A hand lever outside a gearbox has to swing a finger inside it, which pushes a gear out of mesh. Please design the shaft between them.

Depths run inward from the outside of the case wall, which is 15 mm thick with an 8 mm bore. At the inner face the bore flares to 8.8 mm, to let an O-ring in. The finger is a hardened pin, 4 x 24 mm, square to the shaft at 38 mm depth. Its tip must reach 19 mm from the shaft's axis. An O-ring of 5.5 x 1.5 mm seals in the bore at 8 mm depth. Outside, the lever is a 3.04 mm plate standing 0.3 mm off the wall. Its hole is 8.2 mm with two flats that run lengthwise along the lever, 6.15 mm apart across it. The lever must point the same way as the finger, and an M3 x 6 screw with a 0.8 mm washer holds it.

The shaft can be fitted from inside the case, and must not pull out. A hand may put 100 N on the lever at 75 mm, so 7.5 N m. Grease inside, spilt liquid outside. Four a year.

The weakest section is the O-ring groove, 5.5 mm across: 7,500 N mm / 32.7 mm³ = 230 MPa in shear. S355 yields in shear at about 205, so the shaft is 42CrMo4, which stands about 435.

Inside the case it is 10 mm thick, to hold the pin in a reamed cross hole with a press fit. The step down to 7.96 mm meets the inner wall, so the shaft cannot be drawn out; that is why it enters from inside.

At the outer end two flats, 6 mm apart, turn the lever, and their shoulders give it a seat. The shaft stops 0.2 mm short of the lever's face, so the screw clamps the lever and not the shaft's end. The M3 hole is drilled 8.5 mm deep and ends before the groove. The shaft is turned, milled, reamed and blackened.

CAD program (OpenSCAD, mm):

```openscad
// Freewheel shaft. z runs outward along it, and the outside of the case wall is z = 62: a depth d lies at z = 62 - d.

$fn = 96;
eps = 0.01;

SIDES = [1, -1];  // toward +y and -y
PITCH = 0.5;      // M3
TAP_DRILL = 2.5;
GRIP = 0.02;
CASE_REAR = 62;
ROOM_REAR = 47;
CAM_TAP = 7;
CAM_D = 10;
CAM_JOURNAL = 8;
FINGER_D = 4;
FINGER_Y = 24;
LEVER_T = 3.04;
LEVER_FLATS = 6;

LEVER_Y = CASE_REAR + 0.3;
CAM_RING_AT = 54;
CAM_END = LEVER_Y + LEVER_T - 0.2;
CAM_START = FINGER_Y - 6;
CAM_R = CAM_D / 2;
JOURNAL_R = (CAM_JOURNAL - 0.04) / 2;
GROOVE_R = 5.5 / 2;

// Points (radius, z) of the turned profile
CAM_SHAFT = [
    [0, CAM_START],
    [CAM_R - 0.5, CAM_START],
    [CAM_R, CAM_START + 0.5],
    [CAM_R, ROOM_REAR - 0.3],
    [CAM_R - 0.3, ROOM_REAR],
    [JOURNAL_R, ROOM_REAR],
    [JOURNAL_R, CAM_RING_AT - 1],
    [GROOVE_R, CAM_RING_AT - 1],
    [GROOVE_R, CAM_RING_AT + 1],
    [JOURNAL_R, CAM_RING_AT + 1],
    [JOURNAL_R, CAM_END - 0.3],
    [JOURNAL_R - 0.3, CAM_END],
    [0, CAM_END]
];

// Blind tapped hole down from the origin, drilled three pitches deeper.
module tapped(d, depth) {
    translate([0, 0, -depth])
        cylinder(d = d, h = depth + eps);
    translate([0, 0, -depth - 3 * PITCH])
        cylinder(d = TAP_DRILL, h = depth + 3 * PITCH + eps);
}

// Cutters for two flats, square to y, on a shaft along z.
module flats(across, start, length) {
    for (s = SIDES)
        translate([0, s * (across / 2 + 5), start + length / 2])
            cube([40, 10, length], center = true);
}

difference() {
    rotate_extrude() polygon(CAM_SHAFT);
    flats(LEVER_FLATS, LEVER_Y, LEVER_T);
    translate([0, 0, FINGER_Y])
        rotate([0, 90, 0])
            cylinder(d = FINGER_D - GRIP, h = CAM_D + 2, center = true);
    translate([0, 0, CAM_END])
        tapped(3, CAM_TAP);
}
```
